We need the pinion that drives a welding robot's elbow, 150 a year. Take the gearbox's mounting face as datum, with depths counted into the housing.

- Shaft: 24 mm, with an 8 mm key. Its shoulder is at 8 mm and its end at 55 mm, with an M8 thread in the end for a 30 mm clamping washer.
- Mating wheel: 95 teeth, module 2, 20°, hardened. Its teeth lie from 36 to 54 mm deep, on an axis 135 mm from the shaft's.
- The pinion goes in on its shaft, through a 92 mm hole. The room ends at 70 mm.

It runs in grease at up to 2,200 rpm and reverses constantly. The drive's peak is 23 Nm; a crash stop gives about 30 Nm. Lost motion shows up at the torch, so keep play small.

The 135 mm centre distance leaves 40 teeth: 2 × (95 + 40) / 2 = 135. The tips are then 84 mm across and pass the 92 mm hole with 4 mm all round.

The toothed part is 24 mm wide and lies from 32 to 56 mm deep, so it overlaps the wheel at both ends. A 36 mm hub fills the way up to the shaft's shoulder. It is smaller than the tooth roots, so the hob runs out freely. The pinion ends 1 mm past the shaft, so the washer clamps the pinion and not the shaft's end.

In a crash stop the teeth carry 30 / 0.04 = 750 N, which is little for 18 mm of contact. Wear against a hardened wheel decides the material: 16MnCr5, turned, hobbed, broached and case-hardened, with the bore ground afterwards to run true. Each tooth is 0.12 mm thin, for running play. At the keyway's corners the hub keeps 2.2 mm.

CAD program (build123d, mm):

```python
"""Large pinion."""

import math
from collections import namedtuple
from build123d import *

Motor = namedtuple("Motor", "square plate pilot rise circle screw shaft reach key")
MOTOR_130 = Motor(130, 14, 110, 6, 145, 8, 24, 55, 8)
SHAFT_SHOULDER = 8
MODULE = 2
BACKLASH = 0.12
PINION_Z = dict(a1=25, a3=40)
PINION_W = 24
PINION_L = 48
PINION_HUB = 36
CENTRE = [(0, 0)]


def polar(r, angle, at=(0, 0)):
    return at[0] + r * math.cos(math.radians(angle)), at[1] + r * math.sin(math.radians(angle))


def box(w, h, r=0, at=(0, 0)):
    return [(at[0] + i * w / 2, at[1] + j * h / 2, r) for i, j in ((-1, -1), (1, -1), (1, 1), (-1, 1))]


def facing(origin, normal, x):
    return Plane(origin=origin, x_dir=x, z_dir=normal)


def moved(plane, x=0, y=0, z=0):
    return facing(plane.from_local_coords((x, y, z)), plane.z_dir, plane.x_dir)


def outline(points, plane=Plane.XY):
    """The face inside a polygon; a third number rounds that corner."""
    spots, runs = [Vector(p[0], p[1]) for p in points], []
    for k, p in enumerate(spots):
        r = points[k][2] if len(points[k]) > 2 else 0
        a, b = (spots[k - 1] - p).normalized(), (spots[(k + 1) % len(spots)] - p).normalized()
        half = math.radians(a.get_angle(b)) / 2
        runs.append((p + a * r / math.tan(half), p + (a + b).normalized() * r * (1 / math.sin(half) - 1), p + b * r / math.tan(half)) if r else (p,))
    edges = []
    for run, after in zip(runs, runs[1:] + runs[:1]):
        edges += [Edge.make_three_point_arc(*run)] if len(run) > 1 else []
        edges += [Edge.make_line(run[-1], after[0])] if (after[0] - run[-1]).length > 1e-6 else []
    face = Face(Wire(edges))
    return plane * (face if face.normal_at().Z > 0 else -face)


def spun(points, plane=Plane.XY):
    return Solid.revolve(outline(points, facing(plane.origin, -plane.y_dir, plane.x_dir)), 360, Axis(plane.origin, plane.z_dir))


def turn(points, plane=Plane.XY, mode=Mode.ADD):
    """Revolves (radius, height) points about the plane's normal."""
    revolve(outline(points, facing(plane.origin, -plane.y_dir, plane.x_dir)), Axis(plane.origin, plane.z_dir), mode=mode)


def prism(points, low, high, plane=Plane.XY, mode=Mode.ADD, taper=0):
    """Extrudes an outline from one height to another; taper narrows it on the way."""
    face = outline(points, plane.offset(low))
    extrude(face if high > low else -face, abs(high - low), taper=taper, mode=mode)


def rods(d, spots, low, high, plane=Plane.XY, mode=Mode.ADD, taper=0):
    """Round bosses or plain holes."""
    shape = spun([(0, low), (d / 2, low), (d / 2 - abs(high - low) * math.tan(math.radians(taper)), high), (0, high)])
    add([shape.moved(moved(plane, *p).location) for p in spots], mode=mode)


def gear_face(teeth, plane):
    """Involute teeth of 20 degrees, with a tooth on +x."""
    pitch_r = MODULE * teeth / 2
    base, tip, root = pitch_r * math.cos(math.radians(20)), pitch_r + MODULE, pitch_r - 1.25 * MODULE
    roll = lambda r: math.degrees(math.tan(a := math.acos(min(base / r, 1))) - a)
    half = lambda r: math.degrees((math.pi * MODULE / 2 - BACKLASH) / (2 * pitch_r)) + roll(pitch_r) - roll(r)
    foot, edges = max(base, root), []
    for k in range(teeth):
        a, after = 360 * k / teeth, 360 * (k + 1) / teeth
        for side in (-1, 1):
            edges.append(Edge.make_three_point_arc(*(polar(r, a + side * half(r)) for r in (foot, (foot + tip) / 2, tip))))
            edges += [Edge.make_line(polar(root, a + side * half(foot)), polar(foot, a + side * half(foot)))] if foot > root else []
        edges.append(Edge.make_line(polar(tip, a - half(tip)), polar(tip, a + half(tip))))
        edges.append(Edge.make_line(polar(root, a + half(foot)), polar(root, after - half(foot))))
    return plane * Face(Wire(edges))


Z = Vector(0, 0, 1)
Turned = namedtuple("Turned", "section sides", defaults=[()])


def keyway(motor):
    """DIN 6885: width, and how far it reaches from the axis."""
    return motor.key, motor.shaft / 2 + {8: 3.3, 6: 2.8, 5: 2.3}[motor.key]


def cut_keyway(motor, low, high):
    width, reach = keyway(motor)
    prism(box(reach, width, 0, (reach / 2, 0)), low, high, mode=Mode.SUBTRACT)


PINION_END = -SHAFT_SHOULDER - PINION_L


def pinion_turning(axis):
    r, bore, hub, top = MODULE * (PINION_Z[axis] + 2) / 2, MOTOR_130.shaft / 2, PINION_HUB / 2, -SHAFT_SHOULDER
    return Turned([(bore, PINION_END), (r, PINION_END), (r, PINION_END + PINION_W), (hub, PINION_END + PINION_W), (hub, top - 1), (hub - 1, top), (bore + 0.5, top), (bore, top - 0.5)])


axis = "a3"

hub = [(r if r < PINION_HUB / 2 else PINION_HUB / 2, z) for r, z in pinion_turning(axis).section if z != PINION_END + PINION_W]
with BuildPart() as piece:
    extrude(gear_face(PINION_Z[axis], Plane.XY.offset(PINION_END)), PINION_W, Z)
    rods(PINION_HUB - 2, CENTRE, PINION_END, 0, mode=Mode.SUBTRACT)
    turn(hub)
    cut_keyway(MOTOR_130, PINION_END, 0)

result = piece.part
```
